This plate joins the six arms of a 3.7 kg hexacopter from below and shares out the battery's current. Positions are from its centre, x to the nose, angles anticlockwise.

- Arms at 30°, 90° and so on: each foot takes two M2.5 screws, 104 mm out and 10 mm either side.
- Launcher, sensors and battery tray: eight M3 screws at (64, ±17), (±11.9, ±28.6) and (-56, ±28.6).
- Battery leads are soldered at 300°, 58 mm out, 7 mm either side; each arm's supply pair 81 mm out.
- A servo lead crosses the plate at (-22, 32.5), a sensor lead at (-25, 51).
- Current at 14.8 V: 40 A in hover, 95 A peak.
- Each arm lifts with 10 N; a landing puts 38 N on a leg 262 mm out.
- 12 a year.

Structure and power distribution want the same place, so one circuit board does both. It is 1.6 mm FR4 with heavy copper, plus on top and minus below, etched and routed. That saves a wiring harness.

Copper up to the holes would short through the screws. Each foot screw is steel, with its head against the minus side and its brass insert against the plus side, and the motors' supply has no fuse. So before the board is made, its artwork must leave both sides bare in an 8 mm circle round every screw hole, and these holes unplated; the model draws no copper, but notes this at the holes. That keeps the copper 1.5 mm from a 4.5 mm screw head, even with the screw hard against the side of its hole.

The outline is a hexagon, 78 mm from centre to edge, with a tapered tab to 111 mm for each arm. That leaves 5.5 mm of board beyond each foot screw's hole. Fillets of 16 mm ease the corners where the tabs bend.

Curved slots at radii of 39 and 57 mm let the servo and sensor leads through and lighten the plate. The gap at 300° has none, because the outer slot would cut away the battery's pads. A ring of eight 3.4 mm holes, 31 mm out, includes the four at (±11.9, ±28.6).

The price of a thin plate is that it flexes in a hard landing.

The model, in CadQuery:

```python
"""Lower plate. Power distribution board: plus on top, minus below."""

import math
import cadquery as cq

ARM_ANGLES = range(30, 360, 60)  # from the nose, anticlockwise
GAP_ANGLES = range(0, 360, 60)
PLATE_T = 1.6
CLEAR = {2.2: 2.5, 2.5: 2.9, 3: 3.4}
FOOT_X = 104
FOOT_SCREWS = [(FOOT_X, -10), (FOOT_X, 10)]
LOWER_STAR = (78, 111, 14.5)  # from the centre to the gaps' edges, to the tabs' ends, half a tab's end
STAR_FILLET = 16
ARC_SLOTS = [(57, 8, 30), (39, 6, 26)]  # radius, width, angle
FEED_GAP = 300
RING_R, RING_HOLES = 31, 8
RAIL_HOLE, SENSOR_HOLE_X = (64, 17), -56
REAR_BOLT = (RING_R * math.sin(math.pi / RING_HOLES), RING_R * math.cos(math.pi / RING_HOLES))


def star(gap_r, tab_r, tab_half):
    """A centre plate: a hexagon with a tapered tab for each arm."""
    corner_r = gap_r / math.cos(math.pi / 6)
    corners = [(corner_r * math.cos(math.radians(a)), corner_r * math.sin(math.radians(a))) for a in ARM_ANGLES]
    body = cq.Workplane("XY").polyline(corners).close().extrude(PLATE_T)
    tab = (
        cq.Workplane("XY")
        .polyline([(60, -tab_half - 8), (tab_r, -tab_half), (tab_r, tab_half), (60, tab_half + 8)])
        .close()
        .extrude(PLATE_T)
    )
    for angle in ARM_ANGLES:
        body = body.union(tab.rotate((0, 0, 0), (0, 0, 1), angle))
    body = body.edges("|Z").filter(lambda e: math.hypot(e.Center().x, e.Center().y) < tab_r).fillet(STAR_FILLET)
    return body.edges("|Z").filter(lambda e: math.hypot(e.Center().x, e.Center().y) > tab_r).fillet(1.5)


def arc_slot(radius, width, angle):
    """Cutter for a round-ended slot along an arc, centred on +x."""
    c, s = math.cos(math.radians(angle / 2)), math.sin(math.radians(angle / 2))
    inner, outer = radius - width / 2, radius + width / 2
    tip_x, tip_y = radius * c - width / 2 * s, radius * s + width / 2 * c
    return (
        cq.Workplane("XY")
        .moveTo(outer * c, -outer * s)
        .threePointArc((outer, 0), (outer * c, outer * s))
        .threePointArc((tip_x, tip_y), (inner * c, inner * s))
        .threePointArc((inner, 0), (inner * c, -inner * s))
        .threePointArc((tip_x, -tip_y), (outer * c, -outer * s))
        .close()
        .extrude(PLATE_T)
    )


FRONT_BOLTS = [(RAIL_HOLE[0], s * RAIL_HOLE[1]) for s in (1, -1)]
SENSOR_BOLTS = [(SENSOR_HOLE_X, s * REAR_BOLT[1]) for s in (1, -1)]

plate = star(*LOWER_STAR)
for radius, width, angle in ARC_SLOTS:
    slot = arc_slot(radius, width, angle)
    for gap in (a for a in GAP_ANGLES if a != FEED_GAP):
        plate = plate.cut(slot.rotate((0, 0, 0), (0, 0, 1), gap))

# Screw holes: unplated, and both sides bare of copper in an 8 mm circle round each
foot_holes = cq.Workplane("XY").pushPoints(FOOT_SCREWS).circle(CLEAR[2.5] / 2).extrude(PLATE_T)
for angle in ARM_ANGLES:
    plate = plate.cut(foot_holes.rotate((0, 0, 0), (0, 0, 1), angle))
plate = (
    plate.faces(">Z")
    .workplane(origin=(0, 0, 0))
    .polarArray(RING_R, 180 / RING_HOLES, 360, RING_HOLES)
    .hole(CLEAR[3])
    .faces(">Z")
    .workplane(origin=(0, 0, 0))
    .pushPoints(FRONT_BOLTS + SENSOR_BOLTS)
    .hole(CLEAR[3])
)

result = plate
```
